A parachute leaves a target aircraft through an opening 340 mm long in the top of its 356 mm round body, closed by a pair of leaves that meet at the top and hinge 49° down each side: 120 leaves a year. The hinge is held by five 3 mm rivets, 65 mm apart about the opening's middle and 4.4° inside the hinge line; ledges of 175 mm radius support the leaf over the first 15 mm and the last 30 mm of the opening. Shut, it takes 410 N of suction, and one leaf also holds its neighbour with about 220 N along the free edge, pinned near both ends about 300 mm apart. It swings 140° and is soaked in sea water.

The leaf continues the body's outside, so it is rolled to the same 178 mm radius from 3 mm 5052-H32 and lies flush on the ledges. It is 338 mm long, which leaves 1 mm at each end, and its long edges stop 0.3° short, about 0.9 mm, so that paint and small errors don't jam it.

The hard case is the leaf that holds both, pinned only near its corners. Counted as a flat strip 150 mm wide, it bends with 630 N × 0.3 m ÷ 8 = 24 N m. Over a section modulus of 225 mm³ that is 105 MPa, against 193 at yield. The real leaf is arched by about 16 mm across its width and so much stiffer, and no ribs are needed inside, where they could catch the canopy.

It is laser-cut before rolling. The five 3.1 mm rivet holes are drilled in a jig, so either leaf fits either hinge.

The part in CadQuery (millimetres):

```python
"""Bay door: the starboard leaf, shut.

The origin is on the body's axis at the tip of the nose, with z up and +x to starboard.
A station is a distance behind that tip (y = -station); angles run from the top of the body toward starboard.
"""

import math
import cadquery as cq

BODY_R, SKIN = 178, 3
SEAM = 0.5  # half the gap at each end of the leaf
BAY_FRONT, REAR_JOINT = 2355, 2695
SILL_ANGLE = 49
DOOR_GAP = 0.3  # degrees
HINGE_RIVETS = 5
RIVET_PITCH = 65
RIVET_ANGLE = 4.4
RIVET_D = 3
BAY_MIDDLE = (BAY_FRONT + REAR_JOINT) / 2


def sin(degrees):
    return math.sin(math.radians(degrees))


def cos(degrees):
    return math.cos(math.radians(degrees))


def clock(r, angle):
    return r * sin(angle), r * cos(angle)


def band(r, thickness, stations, angles):
    """Rolled sheet of outer radius r between two stations and two clock angles."""
    start, end = angles
    middle = (start + end) / 2
    inner_r = r - thickness
    return (
        cq.Workplane("XZ", origin=(0, -stations[0], 0))
        .moveTo(*clock(r, start))
        .threePointArc(clock(r, middle), clock(r, end))
        .lineTo(*clock(inner_r, end))
        .threePointArc(clock(inner_r, middle), clock(inner_r, start))
        .close()
        .extrude(stations[1] - stations[0])
    )


door = band(BODY_R, SKIN, (BAY_FRONT + 2 * SEAM, REAR_JOINT - 2 * SEAM), (DOOR_GAP, SILL_ANGLE - DOOR_GAP))

# the hinge rivets' holes run out from the body's axis
out_x, out_z = clock(1, SILL_ANGLE - RIVET_ANGLE)
rivet_bores = (
    cq.Workplane(cq.Plane(origin=(0, -BAY_MIDDLE, 0), xDir=(0, 1, 0), normal=(out_x, 0, out_z)))
    .rarray(RIVET_PITCH, 1, HINGE_RIVETS, 1)
    .circle((RIVET_D + 0.1) / 2)
    .extrude(BODY_R + SKIN)
)

result = door.cut(rivet_bores)
```
